Design the cover over a robot joint's drive board. It protects the board, cools it and lets the plugs out. Zero is the housing's rear edge, 66 mm across; plus is rearwards. Positions are x right, y up, seen from the rear.

It centres on a 62.99 mm lip that ends at 1.5, where M1.6 threads lie on a 58 mm circle at 45 degrees and every 90. The board, 62 mm across with a 15.2 mm hole, has its rear face at 5.4 and is notched round those screws. A second board ends at 1.2.

Capacitors need 3.4 mm of room over the board; low parts are up to 1.6 high. Six transistors, tops at 6.4, fill 17.3 x 8.8 mm round (0, 22.8) and shed a few watts. Sockets fill 21.8 x 17.1 mm at (0, -16.7), up to 9.6. Power plugs fill 10.8 x 10.2 mm at (-13.6, 3.3), up to 16.6. A lamp sits at (26.6, 11.6). An 11 mm cable bundle passes through the middle and must not rub on the drive board. Stay under 12 mm high.

Cooling rules out plastic, so it is 6061. I turn the outside and the register from bar, mill the inside and the windows, and anodise it black.

At 10 mm high, the sockets end 0.4 mm under the rear face. The roof is 2.3 mm thick, which leaves 2.3 mm for low parts. A pocket thins it to 1.2 mm and gives the capacitors 3.4 mm. Over the transistors the thick roof stays as a boss. A recess 0.2 mm deep there locates a 2 mm silicone pad, which is squeezed into the 1.5 mm that remains.

Four pillars are left standing in line with the screws, and the board's notches pass them. The heads are sunk 1.7 mm. In the middle a sleeve, 13 mm inside and 14.6 mm outside, goes through the board's hole and keeps the cables off its edge.

Both windows leave about 0.4 mm round the connectors, and 1.6 mm is open between the columns of small sockets, so dust can still get in. A 2.2 mm hole takes a light pipe, and four small threaded holes beside the screws can hold a cable guard.

The model, in CadQuery:

```python
"""Rear cover."""

import math
import cadquery as cq

LENGTH = 68
BODY_D = 66
BORE = 13
COVER_Z = 58
LEAD_IN = 0.3  # chamfer of pilots and seats
RIM_CHAMFER = 0.4
CLEARANCE = {1.6: 1.8, 2: 2.2, 2.5: 2.7, 3: 3.2, 4: 4.3}  # ISO 273 fine, M1.6 medium
COUNTERBORE = {1.6: 3.3, 2: 4.1, 2.5: 4.7}


def spaced(count, first=0):
    return [first + k * 360 / count for k in range(count)]


def polar(diameter, angles):
    return [(diameter / 2 * math.cos(math.radians(a)), diameter / 2 * math.sin(math.radians(a))) for a in angles]


REAR_PCD = 58
COVER_ANGLES = spaced(4, 45)
GUARD_ANGLES = [35, 145, 215, 325]  # small holes beside the cover screws
COVER_SCREW_XY = polar(REAR_PCD, COVER_ANGLES)
GUARD_XY = polar(REAR_PCD, GUARD_ANGLES)
CARRIER_LIP_H = 1.5
PILLAR_W = 3.6
COVER_PILLAR_ROOT = 1.6
COVER_H = LENGTH - COVER_Z
COVER_BORE, COVER_T, COVER_LEDGE_T = 63.1, 1.2, 2.3  # 3.4 and 2.3 of room over the drive board
POCKET_D, POCKET_CORNER = 53, 3.2  # takes the capacitors and all other parts over 1.6 high
HEAT_BOSS_W, HEAT_BOSS_Y, HEAT_BOSS_CORNER = 22, 16.8, 1  # stands into the pocket and cools the transistors
SLEEVE_D, SLEEVE_L = 14.6, COVER_H - CARRIER_LIP_H
COVER_SCREW_SINK = 1.7
SIGNAL_WINDOW, SIGNAL_WINDOW_XY = (22.6, 18), (0, -16.7)
POWER_WINDOW, POWER_XY = (11.6, 11), (-13.6, 3.3)
WINDOW_CORNER = 0.8
LAMP_XY, LAMP_D = polar(REAR_PCD, [23.5])[0], 2.2
LOW_SIDE_Y = 20
HIGH_SIDE_Y = 25.5
PAD_SIZE = (20, 10)
PAD_CORNER = 2
PAD_XY = (0, (LOW_SIDE_Y + HIGH_SIDE_Y) / 2)
PAD_RECESS, PAD_RECESS_DEPTH = (PAD_SIZE[0] + 0.5, PAD_SIZE[1] + 0.5), 0.2  # the transistors squeeze the pad by a quarter


def disc(d, height):
    return cq.Workplane("XY").circle(d / 2).extrude(height)


def rounded_block(size, centre, corner, z, height):
    """A block with round upright edges that stands on z."""
    return cq.Workplane("XY", origin=(*centre, z)).rect(*size).extrude(height).edges("|Z").fillet(corner)


def rim_slots(pcd, angles, width, height):
    """Slots that start round on a bolt circle and run out through the rim."""
    return (
        cq.Workplane("XY")
        .polarArray(pcd / 2 + width, angles[0], 360, len(angles))
        .slot2D(3 * width, width)
        .extrude(height)
    )


def notched_disc(d, width, corner, height):
    """A disc with a notch at each cover screw."""
    return (
        disc(d, height)
        .cut(rim_slots(REAR_PCD, COVER_ANGLES, width, height))
        .edges("|Z")
        .filter(lambda e: math.hypot(e.Center().x, e.Center().y) > d / 2 - 0.01 and abs(e.Center().y) > width)
        .fillet(corner)
    )


def cover_pocket(height):
    boss = rounded_block(
        (HEAT_BOSS_W, POCKET_D), (0, HEAT_BOSS_Y + POCKET_D / 2), HEAT_BOSS_CORNER, 0, height
    )
    return disc(POCKET_D, height).cut(boss).edges("|Z and >Y").fillet(POCKET_CORNER)


cover = (
    cq.Workplane("XY")
    .circle(BODY_D / 2)
    .circle(BORE / 2)
    .extrude(COVER_H)
    .faces(">Z")
    .edges()
    .chamfer(RIM_CHAMFER)
    .cut(disc(COVER_BORE, COVER_H - SLEEVE_L))  # register on the 62.99 mm lip
)
cover = cover.faces("<Z").edges(cq.selectors.RadiusNthSelector(0)).chamfer(LEAD_IN)
cover = cover.faces("<Z").edges(cq.selectors.RadiusNthSelector(-1)).chamfer(0.1)

# room for the boards, between the pillars and the sleeve that guards the robot's cables
sleeve = disc(SLEEVE_D, COVER_H)
room = notched_disc(COVER_BORE, PILLAR_W, COVER_PILLAR_ROOT, COVER_H - COVER_LEDGE_T)
cover = cover.cut(room.cut(sleeve))
cover = cover.cut(cover_pocket(COVER_H - COVER_T).cut(sleeve))

# locates the thermal pad
cover = cover.cut(rounded_block(PAD_RECESS, PAD_XY, PAD_CORNER, COVER_H - COVER_LEDGE_T, PAD_RECESS_DEPTH))

for size, centre in ((SIGNAL_WINDOW, SIGNAL_WINDOW_XY), (POWER_WINDOW, POWER_XY)):
    cover = cover.cut(rounded_block(size, centre, WINDOW_CORNER, COVER_H - COVER_LEDGE_T, COVER_LEDGE_T))
cover = cover.faces(">Z").edges("|X or |Y").chamfer(LEAD_IN)

result = (
    cover.faces(">Z")
    .workplane(origin=(0, 0, COVER_H))
    .pushPoints(COVER_SCREW_XY)
    .cboreHole(CLEARANCE[1.6], COUNTERBORE[1.6], COVER_SCREW_SINK)
    .pushPoints(GUARD_XY)
    .hole(1.6)  # tapped M1.6 for a cable guard
    .pushPoints([LAMP_XY])
    .hole(LAMP_D)
)
```
